A ball launcher hangs on the end of a table tennis table. On each side of its clamp, the flat front wall needs something soft that bears on the table's edge and steadies the machine. Datum P is the upper of two hinge pins, where its axis meets the wall.

- Pin heads on 11.2 mm bosses stand 4.6 mm out of the wall, at P and 22 mm below it. Hide both without touching them.
- The wall ends 18 mm outboard of P and 10 mm above it. A folding gutter leaves room up to 24 mm outboard.
- The table's edge and its rail form an upright face that starts 15 mm above P and runs down past the part.
- The clamp meets that face 17.7 mm from the wall; stay just short of this.
- The swinging head presses with about 5 N.
- The wall is ABS, with no holes to spare.
- 8,000 a year, used indoors.

The part has to be soft at the table and hollow over the pins, so I press it in natural rubber and glue it on.

The body is 35 x 50 mm and 17 mm thick, which leaves 0.7 mm to the clamp's plane. A hollow of 28 x 44 mm, open to the wall and 12 mm deep, takes both pin heads. The upper boss comes closest to its side, with about 0.4 mm to spare. A face 5 mm thick remains at the table, on side walls of 3 to 3.5 mm.

Those walls alone give a narrow glue joint. A flange 4 mm thick therefore runs 11 mm further outboard, to 21 mm from P, and nearly doubles the glued area; its last 3 mm stand free of the wall.

The sides taper by 2° inside and out, so the pad leaves its mould easily, and the front edges are rounded by 2 mm.

CAD program (FreeCAD, mm):

```python
"""Table pad. Bears on the table's edge, and hides the gutter's two pins.

The origin is the middle of the body on the wall, 7.5 mm inboard of P and 16 mm below it; X points outboard and Z to the table.
"""

import math

import FreeCAD as App
import Part
from FreeCAD import Vector

PAD = (35, 50, 17)
PAD_WING = (11, 4)


def rounded_rectangle(width, height, radius, x=0, z=0):
    """Wire of a rectangle with round corners, centred on (x, 0, z)."""
    dx, dy = width / 2 - radius, height / 2 - radius
    corners = [(dx, dy), (-dx, dy), (-dx, -dy), (dx, -dy)]
    arcs = [
        Part.makeCircle(radius, Vector(x + cx, cy, z), Vector(0, 0, 1), 90 * i, 90 * (i + 1))
        for i, (cx, cy) in enumerate(corners)
    ]
    edges = []
    for i, arc in enumerate(arcs):
        following = arcs[(i + 1) % 4]
        start = arc.valueAt(arc.LastParameter)
        end = following.valueAt(following.FirstParameter)
        edges += [arc, Part.makeLine(start, end)]
    return Part.Wire(edges)


def tapered_block(width, height, radius, thick, taper):
    """Rounded block on the XY plane, its sides leaning in by taper degrees."""
    inset = thick * math.tan(math.radians(taper))
    bottom = rounded_rectangle(width, height, radius)
    top = rounded_rectangle(width - 2 * inset, height - 2 * inset, radius - inset, z=thick)
    return Part.makeLoft([bottom, top], True, True)


width, height, thick = PAD
pad = tapered_block(width, height, 6, thick, 2)
pad = pad.makeFillet(2, [e for e in pad.Edges if e.CenterOfMass.z > thick - 0.01])

wing = Part.Face(rounded_rectangle(width, height - 1, 3, x=PAD_WING[0]))
pad = pad.fuse(wing.extrude(Vector(0, 0, PAD_WING[1]))).removeSplitter()

pad = pad.cut(tapered_block(width - 7, height - 6, 3, thick - 5, 2))

result = pad
Part.show(result)
```
